Eight M4 screws hold an electrically insulated torch mount on a robot. Their heads would crush the insulation, so something must spread their force.

- It lies on a laminate ring 65.5 mm across with a 48 mm bore. The laminate has eight 5.5 mm holes on a 56 circle for the screws' sleeves.
- All this sits in a round well 66 mm across in the mount. The mount can be live and the screws are earthed, so this part must not touch the wall.
- The screw heads are 7 mm across. Together they pull with about 50 kN.
- The laminate should see no more than about 80 MPa.
- A plug 46 mm across passes through the middle.
- Yearly need: 200.

Straight on the laminate, a 7 mm head over a 5.5 mm hole would bear on 15 mm². At 6.2 kN a screw that is over 400 MPa. One steel ring under all eight heads bears on about 1,220 mm², and 50 kN then makes 41 MPa on average.

The ring is 64 across, which leaves 1 mm to the well's wall. Its holes are 4.5 and hold it to within a quarter of a millimetre on the screws, so it cannot wander across that gap. The 48 mm bore matches the laminate's and passes the plug.

That leaves a band 8 mm wide. At 3 mm thick it would be too thin to carry the load evenly to the laminate between the heads, which stand 22 mm apart. Even if the force spread at 45° through the steel, each head would press on only about 73 mm² of laminate, and 6.2 kN would make 85 MPa there, over the limit of 80. So the ring is 8 mm thick, and even a spread of 30° gives only 62 MPa. Its top is 24 mm above the robot's flange, so the screws are M4 x 30, which reach 6 mm into the flange. It is laser-cut from S235, drilled, tumbled so that no burr bridges the gap, and zinc plated.

The model, in CadQuery:

```python
"""Pressure ring. z = 0 is the face of the robot's flange; the ring lies on the laminate at z = 16."""

import cadquery as cq

CLEAR = {3: 3.4, 4: 4.5, 5: 5.5, 6: 6.6, 8: 9, 10: 11, 12: 13.5, 16: 17.5}

PRESSURE_RING_T = 8  # carries the force to the laminate between the heads; takes M4 x 30 screws
PLUG_WAY = 48  # every bore from the flange to the holder passes the M40 plug of the torch's lead, 46 across
MOUNT_FLOOR = 14

plate = (
    cq.Workplane("XY", origin=(0, 0, MOUNT_FLOOR + 2))
    .circle(32)
    .circle(PLUG_WAY / 2)
    .polarArray(56 / 2, 0, 360, 8)
    .circle(CLEAR[4] / 2)
    .extrude(PRESSURE_RING_T)
)

result = plate
```
